- Closes the battery bay under a toy quadcopter. Users open it after every flight, with a thumb and no tool.
- Datum: the hinge axis, a fixed 1.2 mm steel pin across the bay, held in pads 11.2 mm to each side of the middle.
- The bay is 24.5 mm wide between its walls. The fixed floor ends 1.95 mm ahead of the axis; its outer face is 1.7 mm below.
- At the rear a ledge begins 40.2 mm behind the axis, with its top 0.5 mm below. A wall stands 1.45 mm behind the ledge's front edge.
- Bay ceiling: 8.25 mm above the axis.
- Cell: 8.9 g, 20 mm wide, underside 1.2 mm above the axis, middle 18.7 mm behind. A foam pad, 5 × 5 × 3 mm, should press it up.
- Ribs at the bay's sides end 0.8 mm above the axis.
- Two guard ribs, 12 mm apart, stand beside the middle of the ledge and reach 3.1 mm below the axis.
- It must stay shut in falls. The cell warms up in flight.
- 100,000 a year.

Opening after every flight calls for a spring that bends again and again, so door and latch are one polypropylene injection moulding.

The plate is 24 mm wide and 0.75 mm thick, flush with the belly. Two rails stiffen it and meet the bay's side ribs, which stop the door when shut. Four slots, 17 × 3 mm, let heat out.

Two knuckles, 2 mm wide, turn on the pin in 1.4 mm holes. Gussets tie them to the plate. The open door comes to rest against the fixed floor at 97°.

The latch is a U-shaped spring, 10 mm wide and 1.3 mm thick. It rises 7.3 mm above the axis, since a longer spring bends more easily. Its barb reaches 0.8 mm over the ledge. The thumb tab ends 2.8 mm below the axis, inside the guard ribs. I estimate 4 N to free it; that and the falls are to be tested.

A low rim holds the foam pad. The gap to the cell is 2.15 mm, so the 3 mm pad is squeezed by 0.85 mm.

CAD program (CadQuery, mm):

```python
"""Battery door, shut. The hinge axis runs along x at y = -14.9, z = 17.5; the rear is toward +y, and up is +z."""

import cadquery as cq

SIDES = (1, -1)
FOAM_SQUEEZE = 0.3
WALL = 1
SHELL = 0.75
PIN_PLAY = 0.2
BELLY_Z = 15.8
BELLY_W = 26
BAY_Y = 3.8
LEDGE_Y = 25.3
LEDGE_T = 1.2
RAIL_TOP_Z = 18.3
HINGE_Y, HINGE_Z, HINGE_PIN_D, KNUCKLE_L, HINGE_PAD_L, HINGE_PAD_X, GUSSET_L = -14.9, 17.5, 1.2, 2, 3.2, 11.2, 7
DOOR_PLAY = 0.25
DOOR_VENT = (17, 3)
DOOR_VENTS_Y = (-8.4, -3.4, 11, 16)
LATCH_W = 10
LATCH_T = 1.3
LATCH_Y = 20.7
LATCH_TOP_Z = 24.8
LATCH_BARB = 0.8
LATCH_TAB_Z = 14.7
CUSHION_W = 5
CUSHION_RIM = 1


def mirrored(half):
    """A whole outline from its half at +x."""
    return half + [(-x, y) for x, y in reversed(half) if x]


def cushion_rim(origin):
    """It stands on a face and grips a foam pad."""
    inside = CUSHION_W - FOAM_SQUEEZE
    outside = inside + 2 * SHELL
    plane = cq.Workplane("XY", origin=origin)
    pad = plane.rect(inside, inside).extrude(CUSHION_RIM).edges("|Z").fillet(0.6)
    return plane.rect(outside, outside).extrude(CUSHION_RIM).edges("|Z").fillet(1.4).cut(pad)


DOOR_W, DOOR_TOP_Z = BELLY_W - 2 * SHELL - 2 * DOOR_PLAY, BELLY_Z + SHELL
KNUCKLE_R, KNUCKLE_X = HINGE_Z - BELLY_Z, HINGE_PAD_X - DOOR_PLAY - 0.1
LATCH_FACE_Y = LEDGE_Y - DOOR_PLAY
CATCH_Z = BELLY_Z + LEDGE_T + DOOR_PLAY + 0.05
LATCH_UNDER = [(LATCH_Y + LATCH_T, BELLY_Z), (LATCH_Y + LATCH_T + 0.1, LATCH_TOP_Z - LATCH_T), (LATCH_Y + LATCH_T + 1.15, LATCH_TOP_Z - LATCH_T),
               (LATCH_FACE_Y - LATCH_T - 0.05, LATCH_TAB_Z), (LATCH_FACE_Y - 0.05, LATCH_TAB_Z), (LATCH_FACE_Y, CATCH_Z), (LEDGE_Y + LATCH_BARB, CATCH_Z)]
LATCH_OVER = [(LEDGE_Y + LATCH_BARB, CATCH_Z + 0.4), (LATCH_FACE_Y - 0.2, CATCH_Z + 2.6), (LATCH_Y + 2 * LATCH_T + 1.15, LATCH_TOP_Z - 0.7),
              (LATCH_Y + 2 * LATCH_T + 0.45, LATCH_TOP_Z), (LATCH_Y + 0.8, LATCH_TOP_Z), (LATCH_Y + 0.1, LATCH_TOP_Z - 0.7), (LATCH_Y, BELLY_Z)]


def make_battery_door():
    shoulder, rail = HINGE_Y + HINGE_PAD_L / 2 + WALL, RAIL_TOP_Z - HINGE_Z
    door = (
        cq.Workplane("XY", origin=(0, 0, BELLY_Z))
        .polyline(mirrored([(KNUCKLE_X, HINGE_Y), (KNUCKLE_X, shoulder), (DOOR_W / 2, shoulder), (DOOR_W / 2, LATCH_FACE_Y),
                            (LATCH_W / 2 + 1, LATCH_FACE_Y), (LATCH_W / 2 + 1, LATCH_Y + LATCH_T)]))
        .close()
        .pushPoints([(0, y) for y in DOOR_VENTS_Y])
        .slot2D(*DOOR_VENT)
        .extrude(SHELL)
    )
    for s in SIDES:
        hinge = cq.Workplane("YZ", origin=(s * (KNUCKLE_X - KNUCKLE_L / 2), HINGE_Y, HINGE_Z))
        gusset = (
            hinge.polyline([(0, 0), (0, -KNUCKLE_R), (GUSSET_L, -KNUCKLE_R), (GUSSET_L, SHELL - KNUCKLE_R), (GUSSET_L - 2, rail), (0, rail)])
            .close()
            .extrude(KNUCKLE_L / 2, both=True)
        )
        pin = hinge.circle((HINGE_PIN_D + PIN_PLAY) / 2).extrude(KNUCKLE_L / 2, both=True)
        knuckle = hinge.circle(KNUCKLE_R).extrude(KNUCKLE_L / 2, both=True).union(gusset).cut(pin)
        door = door.union(knuckle)
    rails = (
        cq.Workplane("XY", origin=(0, (shoulder + LATCH_Y) / 2, DOOR_TOP_Z))
        .rarray(DOOR_W - SHELL, 1, 2, 1)
        .rect(SHELL, LATCH_Y - shoulder)
        .extrude(RAIL_TOP_Z - DOOR_TOP_Z)
    )
    # ties from the gussets to the rails
    ties = (
        cq.Workplane("XY", origin=(0, (shoulder + HINGE_Y + GUSSET_L - 2) / 2, DOOR_TOP_Z))
        .rarray(DOOR_W / 2 + KNUCKLE_X - SHELL, 1, 2, 1)
        .rect(SHELL, HINGE_Y + GUSSET_L - 2 - shoulder)
        .extrude(RAIL_TOP_Z - DOOR_TOP_Z)
    )
    latch = cq.Workplane("YZ").polyline(LATCH_UNDER + LATCH_OVER).close().extrude(LATCH_W / 2, both=True)
    return door.union(rails).union(ties).union(cushion_rim((0, BAY_Y, DOOR_TOP_Z))).union(latch)


result = make_battery_door()
```
